One driven wheel of a 9 kg indoor robot turns on this part. Stations are in mm, outward from the drive bracket's inner face.
- Two ball bearings, bore 8, sit in the bracket at stations 35 to 42 and 48 to 55. They must also hold the axle endwise.
- Coupling: bore 8, open from 24.3 to 32.8, with an M4 set screw at 28.3.
- Wheel hub: bore 10, from 57 to 71, driven by a 3 × 3 × 10 parallel key. An M4 screw and washer hold it from outside.
- A felt seal with a 14 mm bore fills the gap between bearing and hub.
- Loads at the tread: 225 N upward at station 56, 160 N sideways at a radius of 50; torque up to 1.5 N m.
- The wheel comes off for service.
- Dusty floors. The series takes 80 a year.

The sideways load governs: 160 N at 50 mm, plus 225 N at 4.5 mm from the outer bearing's middle, makes 9 N m. In an 8 mm shaft that is 179 MPa. C45 steel yields at nearly twice that, so the bearing's bore can set the diameter. The part is turned, its flat and keyseat are milled, and it is blackened.

The journal is 7.99 mm, a sliding fit. A 12 mm collar from 55 to 57 stops against the outer bearing, and a clip in a 7 mm groove stops at the inner one, with 0.2 mm of end play. The groove lies inboard of both bearings, away from the wheel's bending. The same collar spaces the hub and passes through the felt.

The wheel seat is 9.98 mm and ends at 70.5, half a millimetre inside the hub. The washer therefore clamps the hub, not the axle. A flat under the set screw keeps burrs off the journal, so the coupling still slides off.

The model, in FreeCAD:

```python
"""Axle."""

import FreeCAD as App
import Part
from FreeCAD import Vector

TYRE_W = 25
TRACK = 286
DRIVE_Y = 87
BRACKET_SLOT = 36.5
NOSE_END = 53.5
BEARING_BORE = 8
BEARING_FLANGE = 1.5
JOURNAL_PLAY = 0.01
MOTOR_PLATE_T = 5
MOTOR_SHAFT_L = 21
COUPLING_L = 25
COUPLING_HUB = 8.5
SPIDER_PLAY = 0.3
AXLE_FLAT, AXLE_FLAT_L, CLIP_D, CLIP_W, END_PLAY = 3.3, 7, 7, 0.95, 0.15  # groove for DIN 6799
COLLAR_D, COLLAR_L, SEAT_D, SEAT_PLAY, AXLE_THREAD = 12, 2, 10, 0.02, 10
KEY_W = 3
KEY_L = 10
KEY_DEPTH = 1.8
KEY_GRIP = 0.02
HUB_BOSS_H = 2.5
COUPLING_AT = MOTOR_SHAFT_L - MOTOR_PLATE_T + SPIDER_PLAY - COUPLING_HUB
AXLE_START = COUPLING_AT + COUPLING_L - COUPLING_HUB + SPIDER_PLAY
INNER_BEARING = BRACKET_SLOT - BEARING_FLANGE
CLIP_GROOVE = INNER_BEARING - CLIP_W - END_PLAY
OUTER_BEARING = NOSE_END + BEARING_FLANGE
HUB_FACE = OUTER_BEARING + COLLAR_L
RIM_START = TRACK / 2 - TYRE_W / 2 - DRIVE_Y
RIM_END = RIM_START + TYRE_W
HUB_END = RIM_END + HUB_BOSS_H
AXLE_END = HUB_END - 0.5
KEY_AT = (HUB_FACE + AXLE_END) / 2


def stadium(length, width, y, z):
    """A slot outline along z, centred at height z on the plane at y."""
    w, s = width / 2, (length - width) / 2
    a, b = Vector(-w, y, z - s), Vector(-w, y, z + s)
    c, d = Vector(w, y, z + s), Vector(w, y, z - s)
    edges = [
        Part.LineSegment(a, b).toShape(),
        Part.Arc(b, Vector(0, y, z + length / 2), c).toShape(),
        Part.LineSegment(c, d).toShape(),
        Part.Arc(d, Vector(0, y, z - length / 2), a).toShape(),
    ]
    return Part.Face(Part.Wire(edges))


r, seat, groove = (BEARING_BORE - JOURNAL_PLAY) / 2, (SEAT_D - SEAT_PLAY) / 2, CLIP_GROOVE
points = [(0, AXLE_START), (r - 0.5, AXLE_START), (r, AXLE_START + 0.5), (r, groove), (CLIP_D / 2, groove), (CLIP_D / 2, groove + CLIP_W), (r, groove + CLIP_W),
          (r, OUTER_BEARING), (COLLAR_D / 2, OUTER_BEARING), (COLLAR_D / 2, HUB_FACE), (seat, HUB_FACE), (seat, AXLE_END - 0.5), (seat - 0.5, AXLE_END), (0, AXLE_END)]
profile = Part.Face(Part.makePolygon([Vector(x, 0, z) for x, z in points + points[:1]]))
axle = profile.revolve(Vector(0, 0, 0), Vector(0, 0, 1), 360)

flat = Part.makeBox(BEARING_BORE, r, AXLE_FLAT_L, Vector(-BEARING_BORE / 2, -AXLE_FLAT - r, AXLE_START))  # flat for the coupling's screw
axle = axle.cut(flat)
keyway = stadium(KEY_L, KEY_W - KEY_GRIP, KEY_DEPTH - SEAT_D / 2, KEY_AT).extrude(Vector(0, -KEY_W, 0))
axle = axle.cut(keyway)
axle = axle.cut(Part.makeCylinder(4 / 2, AXLE_THREAD, Vector(0, 0, AXLE_END - AXLE_THREAD)))
axle = axle.cut(Part.makeCylinder(3.3 / 2, AXLE_THREAD + 2, Vector(0, 0, AXLE_END - AXLE_THREAD - 2)))

result = axle.removeSplitter()
Part.show(result)
```
